This hatch closes the opening over the electronics bay in the back of a 6.5 kg survey drone. Crews open it by hand in the field. Sizes are in mm, x aft from the nose, z up from the belly.
- Opening at its ledge, z 156: half widths 59.5 at x 456, 61 at x 622 and 42 at x 741.5, corners of radius 16. The rear wall leans 13° aft.
- The outside continues the fuselage's back, whose crown is at z 187 in front and about 179 at the rear.
- A flat tongue, 40 × 24 × 3, is carried at the front with its underside at z 156. It reaches 13 ahead of x 456, under a lip.
- A latch unit, 30 long, 8 wide and 9 deep, sits at the rear with its mouth at x 743, its top there 0.4 above the back, pitched 5° down aft.
- It opens by tilting 15° about a line at x 456, z 219, then lifts off.
- Suction in flight: up to 10 N.
- 2,000 a year, as light as practical.

The hatch has to match a doubly curved back, weigh little and hold two hard fittings. Moulded foam does all three, and at 2,000 a year the mould is justified. The parting line follows the rim.

At 23 to 31 mm thick on the centre line a solid block would waste mass, so the underside is cored to a 6 mm skin with 1.5° of draft. A rim about 9 mm wide stays along the sides. The ends stay solid for some 31 mm in front and 35 mm behind, because the tongue's 3 mm recess and the latch's 9 mm pocket need foam round them for glue.

The hatch is 0.5 mm smaller than its opening all round. Its rear end leans with the opening: the lower rear corner starts its swing about 12.5° aft of vertical, so an upright wall would jam after a few millimetres. The latch pocket runs out through the rear wall to let the bolt pass.

The model, in CadQuery:

```python
"""Top hatch."""

import math
import cadquery as cq

HULL = [(0, 3, 67, 73, 2, 2), (15, 19, 54, 86, 2, 2.1), (45, 41, 35, 107, 2, 2.3), (100, 65, 15, 132, 2.1, 2.7), (170, 79, 6, 154, 2.1, 3.1),
        (260, 86, 2, 172, 2.2, 3.6), (360, 89, 1, 182, 2.2, 3.6), (480, 88, 1, 187, 2.2, 3.6), (600, 86, 1, 187, 2.2, 3.6), (720, 81, 2, 181, 2.2, 3.6),
        (840, 73, 7, 170, 2.2, 3.6), (950, 64, 16, 157, 2.2, 3.5), (1050, 56, 26, 142, 2.2, 3.2), (1150, 40, 42, 121, 2.1, 2.8), (1263, 11, 70, 92, 2, 2.2)]
HULL_SKIN = 6
PLY = 3
GLUE = 0.05
SEAM = 0.5
FOAM_DRAFT = 1.5
LEDGE_Z = 156
TOP_LEAN = math.tan(math.radians(13))  # of the rear wall
TOP_LATCH_X = 743
TOP_HATCH = [(456, 59.5), (622, 61), (741.5, 42)]  # seen from above, at its ledge
TONGUE, TONGUE_REACH = (40, 24), 13
LATCH = (30, 8, 9)
LATCH_PITCH = 5


def along(rows, x):
    """The row at x, on smooth curves through the given rows."""
    k = max([0, *(i for i in range(len(rows) - 1) if rows[i][0] <= x)])
    steps = [b[0] - a[0] for a, b in zip(rows, rows[1:])]
    rates = [[(v - u) / h for u, v in zip(a, b)] for a, b, h in zip(rows, rows[1:], steps)]
    slopes = [rates[0], *([(p * j + q * h) / (h + j) if p * q > 0 else 0 for p, q in zip(a, b)] for a, b, h, j in zip(rates, rates[1:], steps, steps[1:])), rates[-1]]
    t, h = (x - rows[k][0]) / steps[k], steps[k]
    return [(1 + 2 * t) * (1 - t) ** 2 * a + t * (1 - t) ** 2 * h * p + t * t * (3 - 2 * t) * b + t * t * (t - 1) * h * q
            for a, b, p, q in zip(rows[k], rows[k + 1], slopes[k], slopes[k + 1])]


def arch(x, z, half, rise, fullness):
    """Half of a superellipse across x, from side to side over its crown."""
    def point(turn):
        c, s = math.cos(turn), math.sin(turn)
        r = (abs(c) ** fullness + abs(s) ** fullness) ** (-1 / fullness)
        return cq.Vector(x, half * r * c, z + rise * r * s)
    way = cq.Vector(0, 0, rise * math.pi / 14)
    return cq.Edge.makeSpline([point(k * math.pi / 14) for k in range(15)], tangents=[way, -way], parameters=list(range(15)), scale=False)


def deck(x):
    """The height of the fuselage's back at x."""
    return along(HULL, x)[3]


def hull(wall=0, start=HULL[0][0], end=HULL[-1][0]):
    """The fuselage's outer body or, with a wall, the room inside it."""
    rings = []
    for k in range(27):
        x = start + (end - start) * (0.2 * k / 26 + 0.8 * (k / 26) ** 2)
        (_, half, keel, crown, above, below), ahead = along(HULL, x), along(HULL, x + 1)
        side, low, high = (wall * math.hypot(1, b - a) for a, b in zip((half, keel, crown), ahead[1:]))
        mid = (keel + crown) / 2
        rings.append(cq.Wire.assembleEdges([arch(x, mid, half - side, crown - high - mid, above), arch(x, mid, half - side, keel + low - mid, below)]))
    return cq.Workplane(obj=cq.Solid.makeLoft(rings))


def both_sides(half, z, radius, grow=0):
    """A plan outline from its right half, with rounded corners."""
    points = [*((x, -y) for x, y in half), *reversed(half)]
    wire = cq.Wire.makePolygon([cq.Vector(x, y, z) for x, y in points], close=True)
    if grow:
        wire = wire.offset2D(grow, "intersection")[0]
    return wire.fillet2D(radius, wire.Vertices())


def latch_pocket():
    return (
        cq.Workplane("XY")
        .box(LATCH[0] + GLUE + 8, LATCH[1] + 2 * GLUE, LATCH[2] + 8, centered=(False, True, False))
        .translate((-LATCH[0] - GLUE, 0, -LATCH[2]))
        .rotate((0, 0, 0), (0, 1, 0), LATCH_PITCH)
        .translate((TOP_LATCH_X, 0, deck(TOP_LATCH_X) + 0.4))
    )


def top_hatch_plan(grow=0):
    """Its rear end leans the way that the hatch swings up."""
    rise = 44
    top = [(x + (rise * TOP_LEAN if k else -1), y + 1) for k, (x, y) in enumerate(TOP_HATCH)]
    ends = [both_sides(plan, z, 16, grow) for plan, z in ((TOP_HATCH, LEDGE_Z), (top, LEDGE_Z + rise))]
    return cq.Workplane(obj=cq.Solid.makeLoft(ends, True))


def tongue_recess():
    """The flat that a tongue is glued to, in the hatch's underside."""
    return (
        cq.Workplane("XY", origin=(TOP_HATCH[0][0] - TONGUE_REACH + TONGUE[0] / 2, 0, LEDGE_Z - 1))
        .box(TONGUE[0] + 2 * GLUE, TONGUE[1] + 2 * GLUE, PLY + 1, centered=(True, True, False))
    )


def foam_pocket():
    outline = both_sides([(488, 50), (620, 51), (706, 38)], LEDGE_Z - 1, 12)
    core = cq.Workplane("XY").add(outline).toPending().extrude(190 - (LEDGE_Z - 1), taper=FOAM_DRAFT)
    return hull(HULL_SKIN, 440, 760).intersect(core)


result = (
    hull()
    .intersect(top_hatch_plan(-SEAM))
    .cut(foam_pocket())
    .cut(tongue_recess())
    .cut(latch_pocket())
)
```
